Each track of a small robot is driven through a right-angle gear pair, and this is the driving gear on the motor's shaft. It has 12 teeth and meshes with 20 teeth of module 1, 20° pressure angle. Measured along its shaft from the point where the two axes cross, the shaft ends at 4.2 mm and a fixed beam begins at 12.1 mm. The shaft is a standard cross axle, 4.8 mm across with arms 1.82 mm thick. The motor runs free at 320 rpm and stalls at 0.088 N m, in both directions. It runs dry, indoors. Two are needed a year.

A 12 to 20 pair at right angles fixes the pitch cone at atan(12/20) = 31°. The gear fills the space from 7.8 to 11.9 mm from the crossing point, which leaves 0.2 mm to the beam. Its back is a straight rim 13.5 mm across.

For two gears, cutting bevel teeth isn't worth the set-up; powder printing in PA12 makes them directly. Printing scatters, so the teeth have 0.35 mm of backlash. The cross bore is 1.76 mm wide for the 1.82 mm arms and grips the shaft; a tight one is eased by hand. Between the bore's flared mouth and the tooth roots at the small end 1.0 mm is left.

At stall the teeth carry about 16.5 N at mid-face. A tooth is only 1.17 mm thick at its root there, and the root corners are sharp. When one tooth takes the load at its tip, about 15 N acts across it, 1.75 mm above the root. Over 2.6 mm of face that bends it with about 44 MPa, which leaves no margin to the 45 MPa or so of printed nylon. Before the gear is made, the root corners need a radius of 0.25 mm: it fits in the clearance under the mating teeth and brings the stress down to about 33 MPa. Wear is still to be tested.

The part in CadQuery (millimetres):

```python
"""Bevel 12."""

import math
import cadquery as cq

M = 8.0                                   # the grid of the robot's parts, not the gear's module
LEAD_IN = 0.3                             # the chamfer at the mouths of the cross hole
AXLE_D = 4.8
GRIP_ARM = 1.76                           # the width of the cross hole's slots, 0.06 less than the axle's arms
CROSS_D = AXLE_D                          # a cross hole grips the arms' flanks, not their tips
PINION_TEETH, WHEEL_TEETH = 12, 20        # this gear and its mate, module 1


def turned(outline):
    """An outline revolved: points (r, z) about Z."""
    return cq.Workplane("XZ").polyline(outline).close().revolve(360, (0, 0, 0), (0, 1, 0))


def cross_socket(depth, slot=GRIP_ARM):
    """A cross hole from a face at the origin along Z. Its mouth flares on tips and flanks, and turns an axle that comes 7 degrees off into line."""
    flare, arm, r = min(depth / 4, 1), slot / 2, CROSS_D / 2
    outline = [(-arm - LEAD_IN, 0), (arm + LEAD_IN, 0), (arm, flare), (arm, depth), (-arm, depth), (-arm, flare)]
    along_y, along_x = [cq.Workplane(plane).polyline(outline).close().extrude(M, both=True) for plane in ("XZ", "YZ")]
    return along_y.union(along_x).intersect(
        turned([(0, 0), (r + LEAD_IN / 2, 0), (r, flare), (r, depth), (0, depth)])
    )


def cross_hole(length, slot=GRIP_ARM):
    """A cross hole along Z through a piece of that thickness."""
    return cross_socket(length / 2, slot).translate((0, 0, -length / 2)).mirror("XY", union=True)


def tooth_half(teeth, module, r, backlash):
    """Half the angle that an involute tooth of 20 degrees fills at radius r."""
    pitch_r, pressure = module * teeth / 2, math.radians(20)
    here = math.acos(min(1, pitch_r * math.cos(pressure) / r))
    return (math.pi * module - backlash) / (4 * pitch_r) + math.tan(pressure) - pressure - math.tan(here) + here


def make_bevel(teeth, mate):
    """A straight bevel gear of module 1 below its apex, which is the origin; a tooth lies on +X."""
    cone, slant = math.atan2(teeth, mate), math.hypot(teeth, mate) / 2
    virtual = teeth / math.cos(cone)
    front, back = 2 - mate / 2 + 0.2 * (teeth < mate), -mate / 2 - 1.9

    def on_flank(height, side):
        r = teeth / 2 + height * math.cos(cone)
        angle = side * (math.pi / teeth - tooth_half(virtual, 1, virtual / 2 + height, 0.35) / math.cos(cone))
        depth = mate / 2 - height * math.sin(cone)
        return cq.Vector(r * math.cos(angle) / depth, r * math.sin(angle) / depth, -1)

    def gap(depth):
        left, right = [[on_flank(height, side) * depth for height in (-1.25, 0, 1.3)] for side in (1, -1)]
        return cq.Wire.assembleEdges([
            cq.Edge.makeThreePointArc(*left),
            cq.Edge.makeLine(left[2], right[2]),
            cq.Edge.makeThreePointArc(*right[::-1]),
            cq.Edge.makeLine(right[0], left[0]),
        ])

    tip_r, tip_z = teeth / 2 + 0.9 * math.cos(cone), 0.9 * math.sin(cone) - mate / 2
    gear = turned([(0, back), (tip_r, back), (tip_r, tip_z), (tip_r * front / tip_z, front), (0, front)])
    cutter = cq.Workplane(obj=cq.Solid.makeLoft([gap(slant / 4), gap(0.5 - back)], True))
    for i in range(teeth):
        gear = gear.cut(cutter.rotate((0, 0, 0), (0, 0, 1), (180 + 360 * i) / teeth))
    return gear.cut(cross_hole(front - back).translate((0, 0, (front + back) / 2)))


result = make_bevel(PINION_TEETH, WHEEL_TEETH)
```
